- Six of these boards close the two ends of a garden storage box, three stacked at each end: 240,000 a year.
- The side frame has a rebate 544 mm long and 287 mm high. Measure depth inward from its face and height from its lower edge.
- The opening outside the rebate is up to 459 mm wide and must stay covered.
- The floor's rim, 9 mm high, stands 16.5 mm inside the rebate's face and holds the lowest board.
- The three boards of an end are joined first, then put into the rebate together from inside, without tools, before the frame meets the floor.
- Contents may press outward with 150 N at the middle of one board.
- Rain running down the outside must not pass the joints.
- Temperatures from −20 to 50 °C.

At 240,000 a year, a plain length cut from a continuous section is the natural piece: PP, extruded hollow and sawn to 540 mm.

Each board has a tongue 11 mm high on its upper edge and a groove in its lower one. Water would have to climb the tongue to get in, and the outer face overlaps the tongue's upper part so that rain drips outside.

The pitch is 91 mm. Three boards and the last tongue make 284 mm, which leaves 3 mm in the rebate. From inside, a board must be lifted 6 mm for its outer face to pass over the tongue below it, so the three are joined before they go in. Lengthwise there are 2 mm at each end, against about 1 mm of growth from 20 to 50 °C.

The board is 16 mm thick with 1.2 mm skins and three main cells. With tongue and lips, its section modulus is about 1,690 mm³. Under 150 N at mid-span it sees 150 × 459/4/1,690 ≈ 10 MPa, about 40% of PP's short-term yield at 20 °C and two thirds of it at 50 °C. Contents that lean on it for weeks in such heat will leave it bowed.

CAD program (OpenSCAD, mm):

```openscad
// End board.

$fn = 96;

GAP = 0.3;  // play of the tongue in the groove, on each side and above
PLANK_T = 16;
PLANK_PITCH = 91;
PLANK_GAP = 5;
PLANK_EDGE = 1.5;
NECK = 3;
SKIN = 1.2;
WEB = 1;
CELL_R = 0.7;
PLANK_CELLS = 3;
BOARD_L = 540;
BOARD_TONGUE = 11;
BOARD_LIP = 2;

// Hollows of a double wall, parted by webs.
module cells(d0, d1, h0, h1, count = 1, web = WEB) {
    pitch = (h1 - h0 + web) / count;
    for (i = [0 : count - 1])
        translate([d0, h0 + i * pitch])
            offset(r = CELL_R)
                offset(delta = -CELL_R)
                    square([d1 - d0, pitch - web]);
}

// One plank, with a groove below and a tongue above.
module board_section() {
    polygon([
        [0, PLANK_GAP + PLANK_EDGE],
        [PLANK_EDGE, PLANK_GAP],
        [NECK - GAP, PLANK_GAP],
        [NECK - GAP, BOARD_TONGUE + GAP],
        [PLANK_T - BOARD_LIP, BOARD_TONGUE + GAP],
        [PLANK_T - BOARD_LIP, 0],
        [PLANK_T, 0],
        [PLANK_T, PLANK_PITCH],
        [PLANK_T - BOARD_LIP - GAP, PLANK_PITCH],
        [PLANK_T - BOARD_LIP - GAP, PLANK_PITCH + BOARD_TONGUE],
        [NECK, PLANK_PITCH + BOARD_TONGUE],
        [NECK, PLANK_PITCH],
        [PLANK_EDGE, PLANK_PITCH],
        [0, PLANK_PITCH - PLANK_EDGE],
    ]);
}

rotate([90, 0, 90])
    linear_extrude(height = BOARD_L, center = true)
        difference() {
            board_section();
            cells(SKIN, PLANK_T - SKIN, BOARD_TONGUE + GAP + SKIN, PLANK_PITCH - SKIN, PLANK_CELLS);
            cells(NECK + SKIN, PLANK_T - BOARD_LIP - GAP - SKIN, PLANK_PITCH, PLANK_PITCH + BOARD_TONGUE - SKIN);
        }
```
